Closed float of a 17 kg radio-steered rescue buoy; 500 a year; sea, sun, -10 to 55 °C. Datum: centre line, y aft, z up from keel (mm).
- Lid: 264 across, 7 thick, centre (0,-282), top z 252; twelve M5 on a 244 circle; 210 opening.
- Battery 104x154, centred below, underside z 24, in a 4-6 liner; M5 pillars ±79, ±38 from lid centre, z 133.
- Tails: 3 mm sleeves from y 130, x ±310, 180 wide, z 52-192; M6 at y 151 and 179, about z 83 and 155, both sides.
- Pump sockets (±336,200,120), M5 at ±25; 28 mm conduits to bay.
- Bumper M5: (0,-485), (±125,-463), (±236,-397), z 120.
- Lamp M20 (0,-466,205); charging M20 (16,-104,200); vents M12 (-22,-104,200), (0,-86,120). Tubes to bay: 25 mm from lamp and charging, 16 mm from the upper vent.
- Line eyes: M6 pairs, 44 apart, (±220,78,156), (±62,-80,138); 400 N each.
- Foam in legs and bow, poured through 16 mm holes at (±266,200,120); welded plugs close them.
- 30 g landing: 720 N per tail at y 365; 1240 N upward on pillars.

The float must stay tight with dozens of screws in it, so I want no seam and no through-holes for fasteners. Rotational moulding in HDPE gives that at 500 a year, with a 3.5 mm wall that takes knocks. The mould parts at z 120, the widest line.

Every thread gets a blind pocket moulded inward, and an insert is set in it hot. The lid's recess, the round bay and the battery pocket are moulded into the deck with 1° of draft. The pocket's floor is at z 20, which leaves 4 mm for the liner under the pack.

Each leg ends in a 70 mm spigot, 4.5 mm inside the leg's outline: 3 mm for the sleeve and 1.5 mm of play. A bevel leads down to it. The belly reaches z 0 at the bow but only z 52 at the legs, so the stern sits lower in the water. Lamp, charging socket and bay vent get flat bosses on the curved deck wall. Holes for the tubes are drilled afterwards in a jig.

The model, in FreeCAD:

```python
"""Hull."""

import math
import FreeCAD as App
import Part
from FreeCAD import Vector

MID = 120  # widest line and mould parting
WALL, ROOTS, BOSS_GROWTH = 3.5, (0.9, 1.15, 1.55), 0.03  # the melt gathers on the inserts' pins, and fills the corners at their roots
LEG_X, LEG_END = 310, 130
LEG_HALF, LEG_UP, LEG_DOWN, LEG_FULL = 90, 72, 68, (2.8, 4.5)
HULL_ROWS = [
    (0, -485, 0, -86, 176, 0, 3.2, 2.6),
    (125, -463, 56, -82, 177, 2, 3.2, 2.7),
    (236, -397, 110, -66, 185, 8, 3.3, 2.8),
    (317, -292, 156, -37, 200, 20, 3.3, 3.0),
    (368, -165, 190, 8, 205, 42, 3.0, 3.2),
    (390, -55, 207, 52, 202, 56, 2.8, 3.6),
    (398, 40, 216, 92, 197, 56, 2.8, 4.1),
    (LEG_X + LEG_HALF, LEG_END, LEG_X - LEG_HALF, LEG_END, MID + LEG_UP, MID - LEG_DOWN, *LEG_FULL),
]
DECK_Y, DECK_TOP, DECK_BLEND = -282, 252, 20
DECK_ROWS = [
    (DECK_TOP, 146, -424, -140), (250, 165, -434, -134), (246, 182, -442, -129), (238, 196, -448, -124),
    (225, 205, -453, -120), (204, 211, -459, -116), (175, 217, -465, -112), (135, 224, -473, -107),
]
SCOOP_AT, SCOOP_SIZE, SCOOP_TURN, SCOOP_BLEND = (294, -252, 206), (53, 102, 56), -14, 8
LAMP_Y, LAMP_Z, LAMP_BOSS = -466, 205, (66, 54)
STERN_Y, STERN_Z, STERN_BOSS, CHARGE_X, VENT_X = -104, 200, (88, 54), 16, -22
BOSS_DEPTH, BOSS_FLARE, BOSS_CORNER, BOSS_EDGE, BOSS_BLEND = 30, (20, 36), 12, 9, 6  # flare above, and beside and below
SPIGOT, SPIGOT_LEAD, SEAM_BEVEL, SPIGOT_FLARE = 70, 7, 4.5, 20
BULKHEAD = LEG_END + SPIGOT
EYES, EYE_PROUD = [(220, 78, 156), (62, -80, 138)], 1.2
EYE_PITCH = 44
BOW_Y = -119  # centre of the bow's arc
TAIL_WALL = 3
TAIL_PLAY = 1.5
TAIL_TRIM = 20
TAIL_LENGTH = 382
TAIL_SCREW_YS, TAIL_SCREW_Z = (21, 49), 38
BUSH_L = 4
TAIL_ROWS = [
    *[(y, LEG_HALF, LEG_UP, LEG_DOWN, LEG_FULL[1]) for y in (-TAIL_TRIM, 0)], (20, 90, 72, 72, 4.2), (40, 90, 72, 80.5, 3.7), (60, 90, 71.5, 91.5, 3.4),
    (80, 89.5, 71, 102.5, 3.8), (100, 89, 70, 112, 4.5), (122, 88.5, 69, 118, 5), (146, 88, 68, 120, 5), (174, 88, 68, 120, 5), (205, 88, 67.5, 120, 5),
    (240, 87.5, 66.5, 120, 5), (275, 86, 65, 120, 5), (310, 83, 62.5, 120, 4.8), (346, 77.5, 59, 119, 4.4), (TAIL_LENGTH, 69, 54, 116, 4),
]
LID_R = 132
LID_T = 7
LEDGE_Z = DECK_TOP - LID_T
BAY_R, BAY_FLOOR, BAY_DRAFT, BAY_EDGE = 105, 20, 1, 5
POCKET, BENCH_Z, BENCH_EDGE = (116, 166, 24), 133, 5
HATCH_SCREWS, HATCH_SCREW_R = 12, 122
CONDUIT = (28, 24)
GUIDE = (25, 22)
VENT_TUBE = (16, 12)
CONDUIT_ANGLE, CONDUIT_Z = 42, 157  # where a conduit leaves the bay's wall
SOCKET_X = 336
SOCKET_SCREW = 25
VENT_HOLE, FILL_HOLE, FILL_X = 10, 16, 266
PLATE_SCREW = (79, 38)
DRAFT = 1
INSERTS = {5: (7.4, 11, 9.5, 0.8, 2, 8), 6: (11.2, 16, 14, 1, 3, 12), 12: (17.2, 10, 10, 1.5, 1.5, 18), 20: (26.2, 12, 12, 1.5, 1.5, 27)}
SIDES = (1, -1)
UP = Vector(0, 0, 1)
AFT = Vector(0, 1, 0)
AHEAD = Vector(0, -1, 0)


def corners(x, y):
    return [(x, y), (-x, y), (-x, -y), (x, -y)]


def polar(r, angle):
    return r * math.cos(math.radians(angle)), r * math.sin(math.radians(angle))


def lean(height, angle=DRAFT):
    return height * math.tan(math.radians(angle))


def seat(origin, out):
    return App.Placement(Vector(*origin), App.Rotation(UP, Vector(*out)))


def rounded(points):
    """Closed outline through corners, each given with its radius."""
    ends, edges = [], []
    for k, (p, r) in enumerate(points):
        a = (points[k - 1][0] - p).normalize()
        b = (points[(k + 1) % len(points)][0] - p).normalize()
        half = a.getAngle(b) / 2
        reach = r / math.tan(half)
        ends.append((p + a * reach, p + (a + b).normalize() * (r / math.sin(half) - r), p + b * reach))
    for k, (start, middle, end) in enumerate(ends):
        if points[k][1]:
            edges.append(Part.Arc(start, middle, end).toShape())
        edges.append(Part.makeLine(end, ends[(k + 1) % len(ends)][0]))
    return Part.Wire(edges)


def arch(points, start, end):
    """Smooth cubic edge that passes the points at even steps, with the given speeds at its ends."""
    n = len(points) - 1
    speeds, ratios = [start], [0.0]
    for k in range(1, n):
        ratios.append(1 / (4 - ratios[-1]))
        speeds.append(((points[k + 1] - points[k - 1]) * 3 - speeds[-1]) * ratios[-1])
    speeds.append(end)
    for k in range(n - 1, 0, -1):
        speeds[k] = speeds[k] - speeds[k + 1] * ratios[k]
    poles = [points[0], points[0] + start * (1 / 3)]
    poles += [points[k] * 2 - points[k + 1] + (speeds[k] * 2 + speeds[k + 1]) * (1 / 3) for k in range(1, n)]
    poles += [points[n] - end * (1 / 3), points[n]]
    curve = Part.BSplineCurve()
    curve.buildFromPolesMultsKnots(poles, [4] + [1] * (n - 1) + [4], [float(k) for k in range(n + 1)], False, 3)
    return curve.toShape()


def oval(centre, across, high, fullness, count=16, less=0, quarters=False):
    """Closed section of two arches, or four quarters, that meet at the widest line, drawn in by less all round. Fullness 2 is an ellipse, 6 nearly square."""
    centre, across, step, edges = Vector(*centre), Vector(*across), math.pi / count, []
    for way, rise, n in zip((1, -1), [Vector(*h) for h in high], fullness):
        points = []
        for k in range(count + 1):
            c, s = math.cos(k * step), abs(math.sin(k * step))
            out = across * (c * abs(c) ** (n - 2) / across.Length**2) + rise * (s ** (n - 1) / rise.Length**2)
            points.append(centre + ((across * c + rise * s) * (abs(c) ** n + s**n) ** (-1 / n) - out.normalize() * less) * way)
        start, crown, half = rise * (way * step), across * (-way * step), count // 2
        if quarters:
            edges += [arch(points[:half + 1], start, crown), arch(points[half:], crown, start * -1)]
        else:
            edges.append(arch(points, start, start * -1))
    return Part.Wire(edges)


def leg_section(x, y, z, half=LEG_HALF, up=LEG_UP, down=LEG_DOWN, full=LEG_FULL[1], less=0):
    return oval((x, y, z), (half, 0, 0), ((0, 0, up), (0, 0, down)), (LEG_FULL[0], full), less=less)


def faired(rows):
    """A row midway between each two, on the smooth curve through them; the legs run out straight."""
    beyond = lambda end, last: (end[0], 2 * end[1] - last[1], end[2], 2 * end[3] - last[3], *end[4:])
    padded, out = [beyond(rows[0], rows[1]), *rows, beyond(rows[-1], rows[-2])], []
    for k, row in enumerate(rows[:-1]):
        out += [row, tuple((9 * (b + c) - a - d) / 16 for a, b, c, d in zip(*padded[k:k + 4]))]
    return out + rows[-1:]


def lofted(sections, ruled=False):
    solid = Part.makeLoft(sections, True, ruled, False, 8)
    if solid.Volume < 0:
        solid.reverse()
    return solid


def skins_of(solid):
    return [f for f in solid.Faces if isinstance(f.Surface, Part.BSplineSurface)]


def inset(solid, depth, rows, count, ends):
    """The loft that lies one wall inside a lofted solid, between two end planes, each given by its point nearest the origin."""
    skins, sections = skins_of(solid), []
    for i in range(rows + 1):
        edges, first, last = [], None, None
        for skin in skins:
            u0, u1, v0, v1 = skin.ParameterRange
            v = v0 + (v1 - v0) * i / rows
            spots = [u0 + (u1 - u0) * t for t in (1e-4, *(k / count for k in range(count + 1)), 1 - 1e-4)]
            points = [skin.valueAt(u, v) - skin.normalAt(u, v) * depth for u in spots]
            if i in (0, rows):
                end = ends[i > 0]
                points = [p - end * ((p - end).dot(end) / end.dot(end)) for p in points]
            ways = (points[0] - points[1]) * (1e4 / count), (points[-2] - points[-1]) * (1e4 / count)
            points = points[1:-1]
            if edges:
                points[0] = last
            else:
                first = points[0]
            if len(edges) == len(skins) - 1:
                points[-1] = first
            last = points[-1]
            edges.append(arch(points, *ways))
        sections.append(Part.Wire(edges))
    return lofted(sections)


def new_edges(combined, plain, *tools):
    """The edges where the tools meet the plain shape."""
    old = Part.Compound([e for part in (plain, *tools) for e in part.Edges if not e.Degenerated])
    boxes, found = [tool.BoundBox for tool in tools], []
    for e in combined.Edges:
        if e.Degenerated:
            continue
        spot = e.valueAt(0.6 * e.FirstParameter + 0.4 * e.LastParameter)
        if any(box.isInside(spot) for box in boxes) and old.distToShape(Part.Vertex(spot))[0] > 0.01:
            found.append(e)
    return found


def float_loft():
    rows = faired([(-r[0], r[1], -r[2], *r[3:]) for r in HULL_ROWS[:0:-1]] + HULL_ROWS)
    return lofted([oval(((xo + xi) / 2, (yo + yi) / 2, MID), ((xo - xi) / 2, (yo - yi) / 2, 0), ((0, 0, top - MID), (0, 0, MID - low)), n, quarters=True)
                   for xo, yo, xi, yi, top, low, *n in rows])


FLOAT = float_loft()


def float_body(depth):
    """The U-shaped float; each leg ends in a bevel down to its spigot."""
    loft = inset(FLOAT, depth, 36, 12, [Vector(0, LEG_END, 0)] * 2) if depth else FLOAT
    return loft.makeChamfer(SEAM_BEVEL + lean(depth, 26), [e for e in loft.Edges if e.CenterOfMass.y > LEG_END - 0.01])


def deck_body(depth):
    deck = lofted([oval((0, (y0 + y1) / 2, z), (half, 0, 0), [(0, (y1 - y0) / 2, 0)] * 2, (2, 2), 12) for z, half, y0, y1 in DECK_ROWS])
    if depth:
        return inset(deck, depth, 14, 12, [Vector(0, 0, DECK_TOP - depth), Vector(0, 0, DECK_ROWS[-1][0])])
    return deck


def scoop_body(side, depth):
    """The hollow in a shoulder."""
    a, b, c = (size + depth for size in SCOOP_SIZE)
    egg = Part.makeSphere(1).transformGeometry(App.Matrix(0, a, 0, 0, 0, 0, b, 0, c, 0, 0, 0, 0, 0, 0, 1))
    x, y, z = SCOOP_AT
    return egg.transformed(App.Placement(Vector(side * x, y, z), App.Rotation(UP, side * SCOOP_TURN)).toMatrix())


def boss_body(centre, out, size, depth):
    """A flat-faced blister on the deck's wall."""
    sections = []
    for back in (depth, BOSS_DEPTH):
        above, beside = (lean(back, flare) - depth / math.cos(math.radians(flare)) for flare in BOSS_FLARE)
        middle = centre - out * back + UP * ((above - beside) / 2)
        sections.append(rounded([(middle + Vector(x, 0, z), BOSS_CORNER + beside)
                                 for x, z in corners(size[0] / 2 + beside, (size[1] + above + beside) / 2)]))
    boss = lofted(sections, True)
    front = max(boss.Faces, key=lambda f: f.CenterOfMass.dot(out))
    return boss.makeFillet(BOSS_EDGE - depth, front.Edges)


def spigot_body(side, depth):
    """The end of a leg, which the tail slides over; it flares at its root, and its tip is a lead-in."""
    less, root, flare = TAIL_WALL + TAIL_PLAY + depth, LEG_END + 1 - lean(depth, SPIGOT_FLARE / 2), 7
    tip, lead = BULKHEAD - depth, SPIGOT_LEAD - depth / 2
    rows = (root - flare, lean(flare, SPIGOT_FLARE)), (root, 0), (tip - lead, 0), (tip, -lead)
    return lofted([leg_section(side * LEG_X, y, MID, less=less - more) for y, more in rows], True)


def bay_r(z):
    return BAY_R - lean(LEDGE_Z - z, BAY_DRAFT)


def bay_body(depth):
    """Lid recess, round bay, and the battery pocket in the bay's floor."""
    ledge, bench, top, recess = LEDGE_Z - depth, BENCH_Z - depth, DECK_TOP - depth, LID_R + 1.5 + depth
    lead, floor = 1 + 0.15 * depth, BAY_FLOOR - depth
    half = rounded([
        (Vector(0, 0, bench), 0),
        (Vector(bay_r(bench) + depth, 0, bench), BAY_EDGE + depth),
        (Vector(bay_r(ledge) + depth, 0, ledge), 2 if depth else WALL),
        (Vector(recess, 0, ledge), 1.5 + 1.05 * depth),
        (Vector(recess + 0.2, 0, top - lead), 0),
        (Vector(recess + lead + 1.2, 0, top + 1), 0),
        (Vector(0, 0, top + 1), 0),
    ])
    bay = Part.Face(half).revolve(Vector(0, 0, 0), UP, 360)
    pocket = lofted([
        rounded([(Vector(x, y, z), POCKET[2] + grown) for x, y in corners(POCKET[0] / 2 + grown, POCKET[1] / 2 + grown)])
        for z, grown in ((bench, depth), (floor, depth - lean(bench - floor, BAY_DRAFT)))
    ], True)
    bay = bay.fuse(pocket).removeSplitter()
    bay = bay.makeFillet(BAY_EDGE + depth, [e for e in bay.Edges if abs(e.CenterOfMass.z - floor) < 0.01])
    mouth = [e for e in bay.Edges if abs(e.CenterOfMass.z - bench) < 0.01 and e.BoundBox.XLength < BAY_R]
    bay = bay.makeFillet(BENCH_EDGE - 0.8 * depth, mouth)
    return bay.translated(Vector(0, DECK_Y, 0))


def tail_loft():
    return lofted([leg_section(0, y, 0, *sizes) for y, *sizes in TAIL_ROWS])


TAIL = tail_loft()


def on_skin(solid, near):
    """The nearest point on the skin of a loft, and the way out there."""
    near = Part.Vertex(near)
    skin = min(skins_of(solid), key=lambda f: f.distToShape(near)[0])
    spot = skin.distToShape(near)[1][0][0]
    return spot, skin.normalAt(*skin.Surface.parameter(spot))


def eye_seats(x, y, z):
    """A pad eye lies level along the float, on the faces of its two inserts."""
    middle, out = on_skin(FLOAT, Vector(x, y, z))
    along = UP.cross(out).normalize()
    a, b = (on_skin(FLOAT, middle + along * (s * EYE_PITCH / 2))[0] for s in SIDES)
    along = (a - b).normalize()
    out = (out - along * out.dot(along)).normalize()
    return [seat((a + b) * 0.5 + out * EYE_PROUD + along * (s * EYE_PITCH / 2), out) for s in SIDES]


def bay_wall(x, z, side):
    return Vector(x, DECK_Y + side * math.sqrt(bay_r(z) ** 2 - x**2), z)


def below(place, depth):
    return place.multVec(Vector(0, 0, -depth))


HATCH_SPOTS = [polar(HATCH_SCREW_R, 360 * (k + 0.5) / HATCH_SCREWS) for k in range(HATCH_SCREWS)]
HATCH_SEATS = [seat((x, DECK_Y + y, LEDGE_Z), UP) for x, y in HATCH_SPOTS]
PLATE_SEATS = [seat((x, DECK_Y + y, BENCH_Z), UP) for x, y in corners(*PLATE_SCREW)]
BUMPER_SPOTS = [(math.copysign(HULL_ROWS[abs(k)][0], k), HULL_ROWS[abs(k)][1]) for k in range(-2, 3)]
BUMPER_SEATS = [seat((x, y, MID), (x, y - BOW_Y, 0)) for x, y in BUMPER_SPOTS]
TAIL_HOLES = [on_skin(TAIL, Vector(x, y, z)) for y in TAIL_SCREW_YS for x, z in corners(LEG_HALF, TAIL_SCREW_Z)]
TAIL_SEATS = [seat(spot - out * BUSH_L + Vector(s * LEG_X, LEG_END, MID), out) for s in SIDES for spot, out in TAIL_HOLES]
EYE_SEATS = [p for s in SIDES for x, y, z in EYES for p in eye_seats(s * x, y, z)]
SOCKET_SPOTS = [Vector(s * SOCKET_X, BULKHEAD, MID) for s in SIDES]
FLANGE_SEATS = [seat(p + Vector(x, 0, z), AFT) for p in SOCKET_SPOTS for x, z in corners(SOCKET_SCREW, SOCKET_SCREW)]
FILL_SEATS = [seat((s * FILL_X, BULKHEAD, MID), AFT) for s in SIDES]
LAMP_SEAT = seat((0, LAMP_Y, LAMP_Z), AHEAD)
CHARGE_SEAT = seat((CHARGE_X, STERN_Y, STERN_Z), AFT)
VENT_SEATS = [seat((VENT_X, STERN_Y, STERN_Z), AFT), seat((0, HULL_ROWS[0][3], MID), AFT)]  # the bay's vent and the hull's
HULL_SEATS = [
    {5: HATCH_SEATS},
    {12: VENT_SEATS, 20: [LAMP_SEAT, CHARGE_SEAT]},
    {5: FLANGE_SEATS + PLATE_SEATS + BUMPER_SEATS, 6: EYE_SEATS + TAIL_SEATS},
]
TUBES = [
    *[(p, bay_wall(s * polar(bay_r(CONDUIT_Z), CONDUIT_ANGLE)[0], CONDUIT_Z, 1), *CONDUIT) for s, p in zip(SIDES, SOCKET_SPOTS)],
    (below(LAMP_SEAT, INSERTS[20][1]), bay_wall(0, LAMP_Z, -1), *GUIDE), (below(CHARGE_SEAT, INSERTS[20][1]), bay_wall(CHARGE_X, STERN_Z, 1), *GUIDE),
    (below(VENT_SEATS[0], INSERTS[12][1]), bay_wall(VENT_X, STERN_Z, 1), *VENT_TUBE),
]
TUBE_WAYS = [seat(face, face - mouth) for face, mouth, *_ in TUBES]
TUBE_LENGTHS = [round((face - mouth).Length) for face, mouth, *_ in TUBES]
SLANT = 12  # a slanted hole begins and ends this far from its wall
HULL_HOLES = [
    *[(p, CONDUIT[0], at - SLANT, at + WALL + SLANT) for p, length in zip(TUBE_WAYS[:2], TUBE_LENGTHS) for at in (0, length - WALL)],
    *[(p, tube[2], -INSERTS[20][4], length + WALL) for p, tube, length in zip(TUBE_WAYS[2:], TUBES[2:], TUBE_LENGTHS[2:])],
    (VENT_SEATS[1], VENT_HOLE, INSERTS[12][1], INSERTS[12][1] + WALL + 4),
    *[(p, FILL_HOLE, 0, WALL + 3) for p in FILL_SEATS],
]


def insert_room(thread, depth):
    """The moulded hole for an insert; with a depth, the boss that grows round it."""
    d, length, _, _, nose, _ = INSERTS[thread]
    grown = (1 + BOSS_GROWTH) * depth
    r, foot, lead = d / 2 + grown, -length - grown, nose + 0.6 * grown
    points = [(0, 1), (0, foot), (r - lead, foot), (r, foot + lead), (r - 0.06 * depth, 1), (0, 1)]
    half = Part.Face(Part.makePolygon([Vector(x, 0, z) for x, z in points]))
    return half.revolve(Vector(0, 0, 0), UP, 360)


def hull_body(depth=0):
    legs, deck = float_body(depth), deck_body(depth)
    body = legs.fuse(deck).removeSplitter()
    body = body.makeFillet(DECK_BLEND + depth, new_edges(body, legs, deck))
    plain, scoops = body, [scoop_body(s, depth) for s in SIDES]
    body = plain.cut(scoops)
    body = body.makeFillet(SCOOP_BLEND - depth, new_edges(body, plain, *scoops))
    for place in ((Vector(0, LAMP_Y, LAMP_Z), AHEAD, LAMP_BOSS), (Vector(0, STERN_Y, STERN_Z), AFT, STERN_BOSS)):
        plain, boss = body, boss_body(*place, depth)
        body = plain.fuse(boss).removeSplitter()
        body = body.makeFillet(BOSS_BLEND + depth, new_edges(body, plain, boss))
    for s in SIDES:
        body = body.fuse(spigot_body(s, depth)).removeSplitter()
    body = body.cut(bay_body(depth))
    for root, group in zip(ROOTS, HULL_SEATS):
        plain, rooms = body, [insert_room(thread, depth).transformed(p.toMatrix()) for thread, seats in group.items() for p in seats]
        body = plain.cut(rooms)
        if depth:
            body = body.makeChamfer(root, new_edges(body, plain, *rooms))
    return body


hull = hull_body().cut(hull_body(WALL))
hull = hull.cut([Part.makeCylinder(d / 2, end - start + 1, below(p, end), p.Rotation.multVec(UP)) for p, d, start, end in HULL_HOLES])

result = hull.removeSplitter()
Part.show(result)
```
